First segment of a ratcheting prosthetic finger; 500 a year. Datum: knuckle axis, x along the finger, z to its back.

- Slides on a steel track, radius 16, width 12, whose lugs reach radius 17.3 in the middle.
- Two side cheeks hook it to the track. Their seats are 6.1 mm from the middle plane; each has a 4 mm spigot at x 23.5 and M2 screws at (18.8, ±2.4).
- A pawl 7.8 mm wide turns on a 2 mm pin, 12 mm long, at (21.5, -3.5). Its button rises through the back between x 25 and 37; its 2.7 mm spring stands at x 28.5, y 2.65, z -5.7. A catch in the button bears on the window's rear edge, at x 25, to hold the pawl off the track.
- Next joint at x 42: 5 mm bush, spring 8.0 mm long, outer ears of radius 5.5 starting 5.7 mm from the middle.
- A 1.5 mm link is pinned at (46.8, 3.1); another runs through on the palm side.
- Loads: 667 N at x 24 towards the back, giving 1,030 N on the pawl pin; a side load giving 1,550 N on one spigot, 1.2 mm long.
- Width limit 21 mm. Wet use.

This is a hollow, curved piece with pockets open on several sides, so it is investment cast in 420. Base, cheek seats, ears, bores and the rear edge of the button's window are then machined, and the base is ground after hardening to 50 HRC.

A pocket 8.2 mm wide runs through it for pawl, link and spring. The base is bored to 16.05 mm radius to slide on the track, with a deeper way in the middle for the lugs.

The pawl pin loads each side wall with 515 N. About 1.9 mm of pin bears there: 515 / (2 × 1.9) = 135 MPa. A spigot's hole sees 1,550 / (4 × 1.2) = 320 MPa, which hardened steel carries. The pin's hole opens under the cheek seats, so the cheeks keep the pin in without a press fit.

The window in the back has a round front end, with a scoop before it that lets a fingertip reach the button. At the far end the inner ears are 1.4 mm thick and stand 8.2 mm apart, which locates the spring. Between them, two small lugs with a 1.9 mm slot hold the short link. The nose is cut back on the palm side so that the next segment can fold under it.

The part in build123d (millimetres):

```python
"""Proximal phalanx."""

from math import cos, radians, sin, tan
from build123d import *

PROXIMAL_L = 42
PLAY = 0.1  # between machined faces that slide
CAST_PLAY = 0.2  # on each side, between flanks that stay as cast
SWING_PLAY = 0.3  # between cast faces that swing past each other
LEAD_IN = 0.3
TRACK_R, TRACK_IN_R, TRACK_W = 16, 13, 12
SCREW_D = 2
STRIKER_R = 17.3
NOSE_PIN = (5.7, 33)
PIN_D = 2
LINK_PIN_L = 6
PIN_RUN_D = 2.1
LINK_T = 1.5
LUG_R, LUG_Y, SLOT_Y = 2, LINK_PIN_L / 2, LINK_T / 2 + CAST_PLAY
NOSE_LUG_ROOT = (-0.65, 0.75)
PIP_EARS, PIP_NOSE_R, PIP_EAR_R, PIP_SEAM = (4.1, 5.5, 5.7, 7), 5.1, 5.5, 2.5
EAR_GAP = 0.3
PIP_ARBOR_D = 5
PROXIMAL_ROWS = [(12, 7.4, -9.4, 9.8, 0.16), (17, 7.4, -8.7, 8.5, 0.16), (23, 7.4, -7.8, 7.5, 0.1), (29, 7, -7.2, 7.1, 0.05),
                 (35, 6.7, -7, 7.2, 0.07), (40, 6.7, -7, 7.5, 0.14), (PROXIMAL_L + PIP_SEAM, 6.7, -7, 7, 0.16)]
PIP_BEVEL = [(41.5, 7.7), (PROXIMAL_L + PIP_SEAM + 0.5, 5.9), (PROXIMAL_L + PIP_SEAM + 0.5, 7.7)]  # flat band across the back of the middle joint
PROXIMAL_FLOOR, PROXIMAL_ROOF, RIM_X, FLOOR_END_X, HOOD_Z = -5, 5.2, 15.5, 30.6, 3.9
WINDOW_X = (25, 37.3)
PROXIMAL_ROOM = [(12, 12), (RIM_X, 12), (RIM_X, 7), (18.5, 7), (WINDOW_X[0], PROXIMAL_ROOF), (PROXIMAL_L, PROXIMAL_ROOF), (PROXIMAL_L, HOOD_Z), (50, HOOD_Z), (50, -12),
                 (FLOOR_END_X, -12), (FLOOR_END_X, PROXIMAL_FLOOR), (26.5, PROXIMAL_FLOOR), (18, -7.2), (RIM_X, -7.2), (RIM_X, -12), (12, -12)]
LINK_NOTCH_X, PALM_RELIEF = 26, (34.2, -4.1)
PAWL_AT = (21.5, -3.5)
NOSE_Y = (2.5, 3.6)
SCOOP_AT, SCOOP_R = (37, 17), 11
PAWL_SPRING_AT = (28.5, 2.65, -5.7)
PAWL_SPRING_SEAT_D = 2.8
CHEEK_TIP_R = 3.3
CHEEK_FLANK = 25
CHEEK_SCREWS = [(18.8, -2.4), (18.8, 2.4)]  # x, z
SPIGOT_X, SPIGOT_D = 23.5, 4  # takes the cheek's pull
CHEEK_Y = TRACK_W / 2 + PLAY
ABOVE, BELOW = (Align.CENTER, Align.CENTER, Align.MIN), (Align.CENTER, Align.CENTER, Align.MAX)


def polar(radius, angle, x=0):
    return x + radius * cos(radians(angle)), radius * sin(radians(angle))


def at(point, y=0):
    return Pos(point[0], y, point[1])


def lanes(inner, outer):
    """Two side planes, from which a sketch is extruded by outer - inner on both sides of the finger."""
    return Plane.XZ.offset(inner), Plane.XZ.offset(-outer)


def outline(points):
    face = Face(Wire.make_polygon(points))
    return face if face.normal_at().Z > 0 else -face


def faired(rows, s):
    """The row at s on a cubic B-spline that the rows control."""
    rows = [[2 * a - b for a, b in zip(*rows[:2])], *rows, [2 * b - a for a, b in zip(*rows[-2:])]]
    k = min(max(int(s), 0), len(rows) - 4)
    t = s - k
    weights = (1 - t) ** 3, 3 * t**3 - 6 * t * t + 4, -3 * t**3 + 3 * t * t + 3 * t + 1, t**3
    return [sum(w * v for w, v in zip(weights, column)) / 6 for column in zip(*rows[k:k + 4])]


def oval(angle, fullness):
    """A point of the unit section: a circle that swells on its diagonals."""
    return polar(1 + fullness * sin(radians(2 * angle)) ** 2, angle)


def ring(points):
    return Edge.make_spline(points, periodic=True, parameters=list(range(len(points) + 1)))


def body(rows, grow=0):
    """A smooth solid along X through its rows."""
    sections = []
    for step in range(3 * len(rows) - 2):
        x, half, bottom, top, fullness = faired(rows, step / 3)
        units = [oval(-70 + 20 * k, fullness) for k in range(18)]
        sections.append(Wire([ring([(x, (half + grow) * y, (top + bottom) / 2 + ((top - bottom) / 2 + grow) * z) for y, z in units])]))
    return Solid.make_loft(sections)


def cheek_outline(grow=0):
    """The three-cornered plan of a cheek and of its seat."""
    r = CHEEK_TIP_R + grow
    x, z = polar(r, 90 - CHEEK_FLANK, SPIGOT_X)
    back = TRACK_IN_R - 3
    wide = z + (x - back) * tan(radians(CHEEK_FLANK))
    tip = Edge.make_three_point_arc((x, -z), (SPIGOT_X + r, 0), (x, z))
    return Face(Wire([tip, *Wire.make_polygon([(x, z), (back, wide), (back, -wide), (x, -z)], close=False).edges()]))


def ear_relief(x, radius):
    """The side of a phalanx that is cut back for the next one's ear."""
    top, low = polar(radius, 125, x), polar(radius, 172, x)
    corners = [low, (low[0] - 1.7, -12), (x + 12, -12), (x + 12, top[1] + (x + 12 - top[0]) * tan(radians(35))), top]
    return Face(Wire([Edge.make_three_point_arc(top, polar(radius, 150, x), low), *Wire.make_polygon(corners, close=False).edges()]))


def proximal_casting(stock=0):
    """The proximal phalanx without its holes; stock lies on the base, the cheeks' seats, the ears and the window's rear edge."""
    inner, ear = PIP_EARS[:2]
    pin, seam = polar(*NOSE_PIN, PROXIMAL_L), PROXIMAL_L + PIP_SEAM
    with BuildPart() as phalanx:
        add(body(PROXIMAL_ROWS))
        # Nose, bevelled on the back and relieved on the palm side for the bent middle phalanx
        with BuildSketch(Plane.XZ):
            add(outline([(PALM_RELIEF[0], -12), PALM_RELIEF, (50, PALM_RELIEF[1]), (50, -12)]))
            add(outline(PIP_BEVEL))
        extrude(amount=10, both=True, mode=Mode.SUBTRACT)
        with BuildSketch(Plane.XZ), Locations((PROXIMAL_L, 0)):
            Circle(PIP_NOSE_R)
        extrude(amount=ear + stock, both=True)
        with BuildSketch(*lanes(ear + stock, 10)):
            add(ear_relief(PROXIMAL_L, PIP_EAR_R + EAR_GAP))
        extrude(amount=10 - ear - stock, mode=Mode.SUBTRACT)
        # Base, which slides on the track's lands
        with BuildSketch(Plane.XZ):
            Circle(TRACK_R + PLAY / 2 - stock)
            add(outline([(0, -12), (TRACK_R - 1.5, -12), (TRACK_R - 1.5, 12), (0, 12)]))
        extrude(amount=10, both=True, mode=Mode.SUBTRACT)
        with BuildSketch(*lanes(CHEEK_Y + stock, 10)):
            add(cheek_outline(PLAY / 2 - stock))
        extrude(amount=10 - CHEEK_Y - stock, mode=Mode.SUBTRACT)
        # Room for pawl and link, and a way for the track's lugs
        with BuildSketch(Plane.XZ):
            add(outline(PROXIMAL_ROOM))
            Circle(STRIKER_R + SWING_PLAY)
        extrude(amount=inner, both=True, mode=Mode.SUBTRACT)
        # Lugs for the short link, with a way for their pin
        with BuildSketch(Plane.XZ), Locations(pin):
            SlotCenterPoint(NOSE_LUG_ROOT, (0, 0), 2 * LUG_R)
        extrude(amount=LUG_Y, both=True)
        with BuildSketch(*lanes(LUG_Y, 10)), Locations(pin):
            Circle(PIN_D / 2 + CAST_PLAY)
        extrude(amount=10 - LUG_Y, mode=Mode.SUBTRACT)
        with BuildSketch(Plane.XZ):
            add(outline([(seam, -2), (52, -2), (52, 8), (seam, 8)]))
            add(outline([(LINK_NOTCH_X, -12), (36, -12), (36, -4), (LINK_NOTCH_X, -4)]))
        extrude(amount=SLOT_Y, both=True, mode=Mode.SUBTRACT)
        # Window for the button, and the scoop before it
        with BuildSketch(Plane.XY.offset(4)):
            add(outline([(WINDOW_X[0], -inner), (WINDOW_X[1] - inner, -inner), (WINDOW_X[1] - inner, inner), (WINDOW_X[0], inner)]))
            with Locations((WINDOW_X[1] - inner, 0)):
                Circle(inner)
        extrude(amount=8, mode=Mode.SUBTRACT)
        with Locations(at(SCOOP_AT)):
            Sphere(SCOOP_R, rotation=(90, 0, 0), mode=Mode.SUBTRACT)
        if stock:
            with Locations((WINDOW_X[0], 0, PROXIMAL_ROOF)):
                Box(stock, 2 * NOSE_Y[0], 1.6, align=(Align.MIN, Align.CENTER, Align.MIN))
    return phalanx.part


def mouths(x, y):
    """Both ends of a pivot's bore, with Z pointing outward."""
    return [Pos(x, side * y, 0) * Rot(-side * 90, 0, 0) for side in (1, -1)]


casting = proximal_casting()
with BuildPart() as phalanx:
    add(casting)
    for points, d in (([(PROXIMAL_L, 0)], PIP_ARBOR_D), ([polar(*NOSE_PIN, PROXIMAL_L), PAWL_AT], PIN_RUN_D), ([(SPIGOT_X, 0)], SPIGOT_D), (CHEEK_SCREWS, SCREW_D)):
        with Locations(Plane.XZ), Locations(*points):
            Hole(d / 2)
    with Locations(*mouths(PROXIMAL_L, PIP_EARS[1])):
        Cone(PIP_ARBOR_D / 2, PIP_ARBOR_D / 2 + LEAD_IN, LEAD_IN, align=BELOW, mode=Mode.SUBTRACT)
    with Locations(PAWL_SPRING_AT):
        Cylinder(PAWL_SPRING_SEAT_D / 2, 1, align=ABOVE, mode=Mode.SUBTRACT)

result = phalanx.part
```
